Behind the bare copper of a 230 V switchboard lies an earthed steel panel. Should a tool or a loose screw drop between them, we want insulation on that steel.

Datum is the middle busbar support, x to the side, z up. Two upright bars fill x ±34.5 from z −180 upward. From z 227 up, cross links spread to x ±89, until the main breakers begin at z 332. The copper stands at least 20 mm off the panel. Steel rail carriers stand at x ±81.5 and end at z 212. Cover the panel at least 10 mm past the copper at the sides and the lower end.

Three moulded supports sit on top, each held by two M5 screws at x ±43, z −160.2, 0 and 160.2. The material must not feed a fire, and the air may reach 55 °C. 400 a year.

Air already separates copper from steel here, so the sheet is a second barrier and can be thin. I choose 1 mm flame-retardant polycarbonate: tough under a dropped tool and safe at 55 °C. At 400 a year it is routed, which needs no cutting die. A laser would char the edges of polycarbonate, and char conducts.

The outline follows the neighbours. The lower part is 156 wide and passes between the rail carriers with 3.5 mm on each side. Above z 218, just past their ends, it widens to 200, which covers the links by 11 mm. It runs from z −210 to 330, close up to the breakers.

It needs no fastenings of its own. The three supports clamp it, and their screws pass through six 6.6 mm holes. That is 1.6 over the thread, so a sheet cut slightly off or grown with heat still drops on. All corners have a 3 mm radius, which also keeps cracks from starting in the two inner ones.

The model, in OpenSCAD:

```openscad
// Insulating sheet. Covers the panel behind bars and links; the origin is on the panel at the middle support.
// Drawn lying on its back: y here is the brief's z, up the board, and z here points from the panel toward the copper.

$fn = 96;
eps = 0.01;

HAND_R = 3;  // corners of sheet that hands or cables meet
CLEAR_M6 = 6.6;  // clearance hole
COLUMN_Z = 302;
BRANCHES = 10;
POLE = 17.8;
LINER = 1;
LINER_WIDTH = 156;
LINER_HEAD_WIDTH = 200;
LINER_ZS = [92, 520, 632];
SUPPORT_ZS = [for (k = [-1, 0, 1]) COLUMN_Z + k * (BRANCHES - 1) * POLE];
SUPPORT_SCREW_X = 43;
SIDES = [-1, 1];
SUPPORT_SCREWS = [for (z = SUPPORT_ZS, i = SIDES) [i * SUPPORT_SCREW_X, z]];

foot = LINER_ZS[0] - COLUMN_Z;
neck = LINER_ZS[1] - COLUMN_Z;
head = LINER_ZS[2] - COLUMN_Z;

// The right half of an outline, completed by its left half.
function mirrored(points) = concat(
    [for (i = [len(points) - 1 : -1 : 0]) [-points[i][0], points[i][1]]],
    points
);

// Rounds the outer and inner corners of a profile.
module rounded(r) {
    offset(r = r) offset(r = -2 * r) offset(delta = r) children();
}

module plan() {
    rounded(HAND_R)
        polygon(mirrored([
            [LINER_WIDTH / 2, foot],
            [LINER_WIDTH / 2, neck],
            [LINER_HEAD_WIDTH / 2, neck],
            [LINER_HEAD_WIDTH / 2, head]
        ]));
}

module sheet() {
    difference() {
        linear_extrude(height = LINER) plan();
        for (p = SUPPORT_SCREWS)
            translate([p[0], p[1] - COLUMN_Z, -eps])
                cylinder(h = LINER + 2 * eps, d = CLEAR_M6);
    }
}

sheet();
```
